At the top of a weight-operated gripper, the lifting rod must be clamped to the head and joined to a lifting eye. One part does both. Heights are from the head's top face.

- The rod stands 12.5 mm out of the head with an M8 end. Its lowest 2.5 mm has no thread.
- The eye has an M8 shank 13 mm long and a 20 mm collar that needs a flat seat.
- Steel heels on the head reach to 9 mm from the axis and are 3.6 mm high.
- Link ends rise to 7.6 mm, from 38 mm outward. A spanner must turn above them.
- Pull in use is 120 N, and 240 N in the proof test. Both threads are tightened to 10 N m and locked.
- The top may lie at most 40 mm up.
- Visible and handled; needs corrosion protection. 20 a year.

The part is a long nut with its spanner flats at the top. I turn it from C45 hexagon bar, 32 mm across flats, so the flats need no milling, and nickel-plate it.

The lower 25 mm is turned down to a 16 mm neck. That passes the heels with 1 mm to spare and still has 4 mm of wall around the thread. Its end presses on the head and draws the rod's collar up from below.

The hexagon is the top 10 mm. Its underside is 17 mm above the link ends, so a spanner swings freely, and its top seats the eye's whole 20 mm collar.

One M8 thread runs right through. Rod and eye take 12.5 + 13 = 25.5 mm of the 35 mm length, so 9.5 mm stays free between them. Each can be tightened against its own shoulder without meeting the other.

The model, in CadQuery:

```python
"""Coupling nut. Draws the rod's collar against the head, and takes the lifting eye."""

import math
import cadquery as cq

EDGE = 0.4  # broken edges and lead-ins
M8 = 8
COUPLING_AF, COUPLING_T = 32, 10
COUPLING_D, COUPLING_L = 16, 35
NECK_FILLET = 1

COUPLING_CORNER = COUPLING_AF / 2 / math.cos(math.radians(30))
COUPLING_BEVEL = (COUPLING_CORNER - COUPLING_AF / 2 + 1) * math.tan(math.radians(30))

# The half section (radius, z) of the turned piece.
turned = (
    cq.Workplane("XZ")
    .lineTo(COUPLING_D / 2 - EDGE, 0)
    .lineTo(COUPLING_D / 2, EDGE)
    .lineTo(COUPLING_D / 2, COUPLING_L - COUPLING_T - NECK_FILLET)
    .tangentArcPoint((NECK_FILLET, NECK_FILLET))
    .lineTo(COUPLING_AF / 2 - 0.5, COUPLING_L - COUPLING_T)
    .lineTo(COUPLING_CORNER + 0.5, COUPLING_L - COUPLING_T + COUPLING_BEVEL)
    .lineTo(COUPLING_CORNER + 0.5, COUPLING_L - COUPLING_BEVEL)
    .lineTo(COUPLING_AF / 2 - 0.5, COUPLING_L)
    .lineTo(0, COUPLING_L)
    .close()
    .revolve(360, (0, 0, 0), (0, 1, 0))
)

nut = (
    cq.Workplane("XY")
    .polygon(6, 2 * COUPLING_CORNER)
    .extrude(COUPLING_L)
    .intersect(turned)
    .faces(">Z")
    .workplane(origin=(0, 0, COUPLING_L))
    .hole(M8)
)

result = nut
```
